- Holds reagent for one rack of slides; lifted out full by hand.
- Datum: centre of its underside, x toward the front.
- Neighbours every 50 in y. Rails at x ±66.5, tops at z 61, have slots: 8 wide in front, 12 behind, straight up to z 50.5. It must fit one way round only.
- Rack hanger: ears 8 wide rest on the bath's ends at z 78, its body spans x ±54, its shoulders 40 in y. Lowest point z 3.
- Slides stand from z 6.5. Wet 45 of them with at most 350 ml.
- Lifting hooks work at x ±71 to ±81, y -10 to 24.
- Full load 7.5 N.
- Water, ethanol, xylene; washed at 65 °C. 600 a year; a hard mould is available.

Xylene swells cheaper plastics such as polypropylene, so the bath is acetal. With a mould available, every feature is arranged to open straight up or down.

The body is 132 x 48 x 82 mm, leaving 2 mm to the next bath. Walls are 2 mm with 1° of draft. In it 300 ml stands 57 mm deep even before a rack displaces any, so less than that is enough to wet 45 mm of slide.

Twin ribs on each end drop into the rail slots. At the top they measure 7.6 mm over both in front and 11.6 mm behind. Their draft brings this to 7.0 and 11.0 mm at the foot, where the slots hold them. The rear pair is still too wide for the 8 mm slot, so the bath cannot go in reversed. Notches 4 mm deep seat the hanger's ears at z 78. They are 8.8 mm wide at the bottom and flare to 14 mm.

Finger tabs 28 mm long sit off-centre at y -18. That is 3 mm clear of the hooks here and of those serving the next bath. Half the load at 22 mm gives 3.75 x 22 / 9.6 mm³ = 8.6 MPa in a 10 x 2.4 mm tab, and a gusset under each lowers that.

CAD program (CadQuery, mm):

```python
"""Reagent bath."""

import cadquery as cq

SLOT_W = 8
REAR_SLOT_W = 12
BATH_L, BATH_W, BATH_H, BATH_WALL, BATH_DRAFT, SEAT_DEEP = 132, 48, 82, 2, 1, 4
RIB_T, RIB_OUT, RIB_H, TAB_L, TAB_W, TAB_T, TAB_Y, GUSSET = 1.6, 2.8, 32, 28, 10, 2.4, -18, (16, 9)  # the tabs lie between the hooks' paths
RACK_DRAFT = 0.55
EAR_W = 8


def rounded(length, width, radius):
    return cq.Sketch().rect(length, width).vertices().fillet(radius)


def bath_body(inset):
    return (
        cq.Workplane("XY", origin=(0, 0, BATH_H))
        .placeSketch(rounded(BATH_L - 2 * inset, BATH_W - 2 * inset, 6.5 - inset))
        .extrude(inset - BATH_H, taper=BATH_DRAFT)
        .faces("<Z")
        .edges()
        .fillet(3.5 - inset)
    )


def bath_notches():
    """The seats of a hanger's ears."""
    seat = BATH_H - SEAT_DEEP
    low, high = EAR_W / 2 + 0.4, EAR_W / 2 + 3
    return (
        cq.Workplane("YZ")
        .polyline([(-high, BATH_H), (-low, seat), (low, seat), (high, BATH_H)])
        .close()
        .extrude(BATH_L / 2 + 6, both=True)
    )


end, under = BATH_L / 2, BATH_H - TAB_T

# gussets
gusset_outline = (
    cq.Workplane("XZ")
    .polyline([
        (-end - GUSSET[0], under),
        (-end + 1, under - GUSSET[1]),
        (end - 1, under - GUSSET[1]),
        (end + GUSSET[0], under),
    ])
    .close()
    .extrude(BATH_W / 2, both=True)
)
gussets = (
    cq.Workplane("XY", origin=(0, TAB_Y, under))
    .rect(BATH_L + 2 * TAB_L, RIB_T)
    .extrude(-GUSSET[1], taper=BATH_DRAFT)
    .intersect(gusset_outline)
)

# a finger tab at each end
tabs = (
    cq.Workplane("XY", origin=(0, TAB_Y, BATH_H))
    .placeSketch(rounded(BATH_L + 2 * TAB_L, TAB_W, 3))
    .extrude(-TAB_T, taper=BATH_DRAFT)
)

# twin ribs key each end into its rail's slot, one way round only
ribs = (
    cq.Workplane("XY", origin=(0, 0, BATH_H - SEAT_DEEP))
    .pushPoints([
        (x, side * (slot - RIB_T - 0.4) / 2)
        for x, slot in ((end, SLOT_W), (-end, REAR_SLOT_W))
        for side in (-1, 1)
    ])
    .rect(2 * RIB_OUT, RIB_T)
    .extrude(-RIB_H, taper=RACK_DRAFT)
)

result = (
    bath_body(0)
    .union(tabs)
    .union(gussets)
    .union(ribs)
    .cut(bath_body(BATH_WALL))
    .cut(bath_notches())
)
```
